Under the hub of a toy quadcopter hangs the holder for its battery. The datum is the middle of the hub's flat underside, x forward, z up. The cell is 42 x 25 mm, 7 to 8 mm thick, and the owner pushes it in from the rear by hand. With the foam pad that presses on it from above, it needs 9.5 mm of height, and its front end should stop 20.3 mm ahead of the datum. The hub offers two bosses with 1.12 mm blind holes, 4.2 mm deep, at (6, 15.7) and (-6, -15.7). When the aircraft drops on its feet, the cell bears down with about 13 N for a moment. Mass counts, and 200,000 are needed a year.

A trough, open at the top and rear, does the whole job, and it leaves a mould without slides. It is ABS with 1 mm side walls and floor.

The bay is 25.4 mm wide at the floor, which gives the cell 0.2 mm a side, and its walls lean out by 1° for the mould. Walls and floor run smooth up to a 1.2 mm front wall that stops the cell. The rear mouth flares, so a pouch cell does not catch its foil on an edge.

Three windows 16 mm wide lighten the floor and leave two bars of 4 mm across it. The rearmost window is open to the mouth and bares the cell's underside for a fingertip.

Two lugs, 1.5 mm thick, stand on opposite sides under the hub's bosses. One 1.4 mm tapping screw through each shares the 13 N, about 6.5 N apiece, on top of the pad's steady push.

CAD program (CadQuery, mm):

```python
"""Cell tray, x forward, z up. The brief's datum, the middle of the hub's underside, lies at (0, 0, PLATE_Z), 26.5 mm above the program's origin."""

import math
import cadquery as cq

BOOM_Z = 29
DRAFT = 1
WALL = 1
BOOM = 3
CLAMP_WAY = 1.6
PLATE = (43, 34)
PLATE_Z = BOOM_Z - BOOM / 2 - WALL
BAY_W, BAY_FLOOR, BAY_MOUTH, BAY_CORNER, STOP_WALL = 25.4, 17, 0.4, 0.5, 1.2
TRAY_SCREWS, LUG_W, LUG_T = ((6, 15.7), (-6, -15.7)), 5, 1.5
FLOOR_WINDOWS, FLOOR_WINDOW_W = ((-30, -12), (-8, 8), (12, 18)), 16
CELL_FRONT = PLATE[0] / 2 - STOP_WALL
LEAN = math.tan(math.radians(DRAFT))


def drafted_block(length, width, x, z):
    """A block from z up to PLATE_Z that widens upwards by the draft, with sharp corners."""
    height = PLATE_Z - z
    grown = height * LEAN
    return (
        cq.Workplane("XY", origin=(x, 0, z))
        .rect(length, width)
        .workplane(offset=height)
        .rect(length + 2 * grown, width + 2 * grown)
        .loft(ruled=True)
    )


def tray_block():
    return (
        drafted_block(PLATE[0], BAY_W + 2 * WALL, 0, BAY_FLOOR - WALL)
        .edges()
        .filter(lambda edge: edge.Center().z < PLATE_Z - WALL and edge.Center().x > -WALL)
        .fillet(BAY_CORNER + WALL)
    )


def mouth_section(grown):
    low, half = BAY_FLOOR - grown, BAY_W / 2 + grown
    high = half + (PLATE_Z - low) * LEAN
    return (
        cq.Sketch()
        .polygon([(-half, low), (half, low), (high, PLATE_Z), (-high, PLATE_Z), (-half, low)])
        .vertices("<Y")
        .fillet(BAY_CORNER + grown)
    )


def cell_bay():
    """The room for the cell: walls and floor run smooth from a flared mouth at the rear to the stop."""
    bay = (
        drafted_block(2 * PLATE[0], BAY_W, CELL_FRONT - PLATE[0], BAY_FLOOR)
        .edges()
        .filter(lambda edge: edge.Center().z < PLATE_Z - WALL and edge.Center().x > -PLATE[0])
        .fillet(BAY_CORNER)
    )
    mouth = (
        cq.Workplane("YZ", origin=(3 * BAY_MOUTH - PLATE[0] / 2, 0, 0))
        .placeSketch(
            mouth_section(-BAY_MOUTH / 3),
            mouth_section(BAY_MOUTH).moved(cq.Location(cq.Vector(0, 0, -4 * BAY_MOUTH))),
        )
        .loft()
    )
    return bay.union(mouth)


def make_cell_tray():
    """The trough with its floor windows and the two lugs that are screwed under the hub."""
    lugs = (
        cq.Workplane("XY", origin=(0, 0, PLATE_Z - LUG_T))
        .pushPoints([(x, y - math.copysign(LUG_W / 2, y)) for x, y in TRAY_SCREWS])
        .rect(LUG_W, 2 * LUG_W - WALL)
        .extrude(LUG_T)
        .edges("|Z")
        .fillet(LUG_W / 2 - WALL)
        .faces(">Z")
        .workplane(origin=(0, 0, PLATE_Z))
        .pushPoints(TRAY_SCREWS)
        .hole(CLAMP_WAY)
    )
    tray = tray_block().union(lugs).cut(cell_bay())

    # the windows widen downwards
    grown = 3 * WALL * LEAN
    for x0, x1 in FLOOR_WINDOWS:
        outline = (
            cq.Sketch()
            .rect(x1 - x0 + 2 * grown, FLOOR_WINDOW_W + 2 * grown)
            .vertices()
            .fillet(WALL + grown)
        )
        window = (
            cq.Workplane("XY", origin=((x0 + x1) / 2, 0, BAY_FLOOR - 2 * WALL))
            .placeSketch(outline)
            .extrude(3 * WALL, taper=DRAFT)
        )
        tray = tray.cut(window)
    return tray


result = make_cell_tray()
```
